Design the side plate of a swinging fork that lowers a non-swivelling wheel under a hospital trolley; two plates make a fork, so 4,000 are used a year. Take the fork's 10 mm pivot pin as origin, with x pointing away from the wheel and y up. With the wheel raised, its 12 mm axle is at (-159, 12), and the plate must then rest on a 10 mm round stop bar at (17, 52) and clear another at (-101, 82). Each plate runs between the wheel's hub and a fixed hanger, 20 and 25 mm from the fork's mid-plane. Lowered, the wheel is pressed on the floor with 150 N and may be pushed sideways with 120 N. Floors are wet at times.

There is only 5 mm between hub and hanger, so the plate is 4 mm thick and runs with 0.5 mm on each side. Sideways push is the hard load for such a thin plate, and depth is what helps: at the pivot the plate is 80 mm deep. If each plate takes 60 N at 159 mm, the section beside the pin hole sees about 51 MPa, low for mild steel.

The outline is a band round four circles. One of 14 mm radius surrounds the axle and another the pivot, with holes of 12.2 and 10.2 mm. The upper corner is a 12 mm radius centred at (0, 54), which meets the stop bar when the wheel is up. The top edge then runs toward the wheel at a height of about 65 mm, well under the second bar.

Laser cutting suits this flat shape. The plate is deburred, welded into its fork and powder coated.

The part in CadQuery (millimetres):

```python
"""Wheel arm."""

from math import acos, atan2, cos, degrees, dist, radians, sin
import cadquery as cq


def polar(r, angle, at=(0, 0)):
    return (at[0] + r * cos(radians(angle)), at[1] + r * sin(radians(angle)))


def bearing(a, b):
    return degrees(atan2(b[1] - a[1], b[0] - a[0]))


def plus(a, b, k=1):
    return (a[0] + k * b[0], a[1] + k * b[1])


THIN = 4
PLAY = 0.2
FIFTH_PIVOT = (131, 98)
FIFTH_AXLE = (-28, 110)


def hull(*circles):
    """The outline of a band drawn anticlockwise round circles (x, y, radius)."""
    pairs = list(zip(circles, circles[1:] + circles[:1]))
    normals = [bearing(a, b) - degrees(acos((a[2] - b[2]) / dist(a[:2], b[:2]))) for a, b in pairs]
    outline = cq.Workplane("XY").moveTo(*polar(circles[0][2], normals[-1], circles[0]))
    for (a, b), here, before in zip(pairs, normals, normals[-1:] + normals):
        middle = before + (here - before) % 360 / 2
        outline = outline.threePointArc(polar(a[2], middle, a), polar(a[2], here, a))
        outline = outline.lineTo(*polar(b[2], here, b))
    return outline.close()


def plate(outline, thick, *holes):
    """A flat piece about z = 0, with holes (x, y, diameter)."""
    for x, y, d in holes:
        outline = outline.moveTo(x, y).circle(d / 2)
    return outline.extrude(thick / 2, both=True)


y, z = plus(FIFTH_AXLE, FIFTH_PIVOT, -1)

result = plate(hull((y, z, 14), (-2, 0, 14), (0, 54, 12), (-105, 52, 12)), THIN, (0, 0, 10 + PLAY), (y, z, 12 + PLAY))
```
